In a hollow robot joint, six wires pass through a fast motor shaft, and this part must shield them from it and carry the joint's slow output rotation to an encoder at the back; we need 400 a year. Measured back from the front end of the output hub, the hub has a counterbore 22.6 mm wide and 1 mm deep, then a 19 mm bore to 4 mm; the motor shaft, with a 20 mm bore and up to 1,600 rpm, runs from 4.6 to 128.7 mm; the encoder ring, of 17.03 mm bore, stands at 129.7 to 136.2 mm and must slide 1 mm forward for setting; and a 17 mm ball bearing, 4 mm wide, ends at 140.2 mm. A rubber wire grip for a 14 mm bore plugs the front, and the only torque is the drag of the bearing.

The tube carries almost no load, so room decides its section. The wire grip sets the bore at 14 mm. Outside I turn it to 18.6 mm, which leaves 0.7 mm all round to the spinning shaft and a wall of 2.3 mm.

It has to go in from the front, because the ring and bearing are fitted at the back afterwards. So the diameters fall toward the tail: a 21.9 mm collar, an 18.94 mm seat, the 18.6 mm body and a 17.01 mm tail. The collar is 1 mm thick, lies flush in the hub's counterbore and sets the tube's position. The seat behind it has 0.06 mm of play for adhesive, which is enough for bearing drag and needs no screws in a crowded hub.

The tail's shoulder is at 128.7 mm, so the encoder ring has its 1 mm of setting travel. The wall there is still 1.5 mm. I turn it from 6061-T6 and anodise it.

The part in FreeCAD (millimetres):

```python
"""Large cable tube. z = 0 is the back of the gear unit and z rises toward the front; the front end of the output hub is at z = 50.7."""

import FreeCAD as App
import Part
from FreeCAD import Vector

BOND = 0.06  # play of a bonded seat
BEARING_FIT = 0.01

hat, race_width, spline = 3.5, 19, 10.5
case_flange = 8
stack, coil = 23, 5.5
bearing_width = 7
cam_m, cam_sink = 3, 3.2
tube, tube_bore, tail = 19, 14, 17
plate, brake = 9, 21
front_seal_width, hub_wall = 4, 4

WASHER = 0.7
TUBE_RELIEF = 0.4
TUBE_COLLAR = 1.5
TUBE_COLLAR_DEPTH = 1
SEAL_SINK = 0.5
RING_WIDTH = 4
RING_GAP = 0.5
RING_SETTING = 1
READER = 1
READ_HEAD = 1
TAIL_WIDTH = 4

top = hat + 1 + race_width + spline  # front of the gear unit
front = top + max(0.5, cam_m - cam_sink + 0.7)  # the front bearing clears the heads of the wave generator's screws
washer_seat = front + bearing_width + WASHER
seal_seat = washer_seat + SEAL_SINK + front_seal_width
nose = seal_seat + hub_wall
stack_front = -case_flange - 1 - coil
stack_back = stack_front - stack
plate_front = stack_back - coil - 1
back = plate_front - plate
brake_back = back - brake
fast = brake_back - RING_GAP  # where the two encoder rings are set
slow = fast - RING_WIDTH - RING_GAP
end_floor = slow - RING_WIDTH - RING_GAP - READ_HEAD - READER
tube_end = end_floor - TAIL_WIDTH

# (radius, z) profile of the cable tube
bore = tube_bore / 2
od = (tube - TUBE_RELIEF) / 2
seat = (tube - BOND) / 2
tail_radius = (tail + BEARING_FIT) / 2
sink = nose - TUBE_COLLAR_DEPTH
shoulder = slow + RING_SETTING
chamfer = 0.3

profile = [
    (bore, nose),
    (seat + TUBE_COLLAR, nose),
    (seat + TUBE_COLLAR, sink),
    (seat, sink),
    (seat, seal_seat),
    (od, seal_seat - 0.5),
    (od, shoulder),
    (tail_radius, shoulder),
    (tail_radius, tube_end + chamfer),
    (tail_radius - chamfer, tube_end),
    (bore, tube_end),
]

points = [Vector(r, 0, z) for r, z in profile]
face = Part.Face(Part.makePolygon(points + points[:1]))

result = face.revolve(Vector(0, 0, 0), Vector(0, 0, 1), 360)
Part.show(result)
```
